Four posts hang a tray beneath a drone's load plate. The plate's underside is 107 mm above the tray's upper face. Plate and tray are each 3 mm thick, with Ø3.2 holes for M3 screws on a rectangle of 115 × 104 mm. On its way down each post passes a Ø6.8 hole in the body's floor.

In a hard landing the tray pulls down with 150 N and sideways with 50 N, shared by the four. A bracket for the battery plug will be clamped on one of them at any angle, and it will be made to suit your section.

2,000 a year. Keep them light, and let the tray come off from below with a hex key.

Length is settled at 107 mm; section and ends are mine. A round bar suits both the floor hole and a bracket clamped at any angle. At 6 mm it leaves 0.4 mm all round in the 6.8 mm hole.

Sideways load governs. Each post takes 12.5 N and bends in an S between plate and tray, so its ends see 12.5 × 107 / 2 = 670 N mm. Drilled for M3, the section modulus is 20 mm³, which gives 34 MPa. Aluminium 6061-T6 carries that easily.

Each end is faced, drilled 10 mm deep and tapped M3 over 8 mm. An M3 × 8 screw through a 3 mm plate engages 5 mm. Both ends are the same, so a post cannot go in upside down. Turning from bright bar needs little more than facing, tapping and a 0.3 mm chamfer; one cross hole is drilled afterwards.

A plain round post misses one need: nothing holds it while a tray screw is undone from below, so it can turn with that screw and slacken the upper one instead. So a Ø3 hole crosses the post at mid-length, 53.5 mm from either end; a second hex key, 2.5 mm and 2.9 mm over its corners, put through it holds the post. The S-bend has no moment there, and the 11 mm² left beside the hole takes the post's 37.5 N of pull at 3.4 MPa. The plug's bracket must leave the hole open.

The part in CadQuery (millimetres):

```python
"""Tray post."""

import cadquery as cq

POST_D = 6
POST_L = 107
POST_THREAD = 8
POST_KEY_HOLE = 3  # a 2.5 mm hex key through it holds the post while a screw is turned


def make_tray_post():
    post = (
        cq.Workplane("XY")
        .circle(POST_D / 2)
        .extrude(POST_L)
        .edges("<Z or >Z")
        .chamfer(0.3)
    )
    for end in (">Z", "<Z"):
        post = post.faces(end).workplane(origin=(0, 0, 0)).hole(2 * 1.5, POST_THREAD + 2)  # M3
    key_hole = (
        cq.Workplane("XZ", origin=(0, 0, POST_L / 2))
        .circle(POST_KEY_HOLE / 2)
        .extrude(POST_D, both=True)
    )
    return post.cut(key_hole)


result = make_tray_post()
```
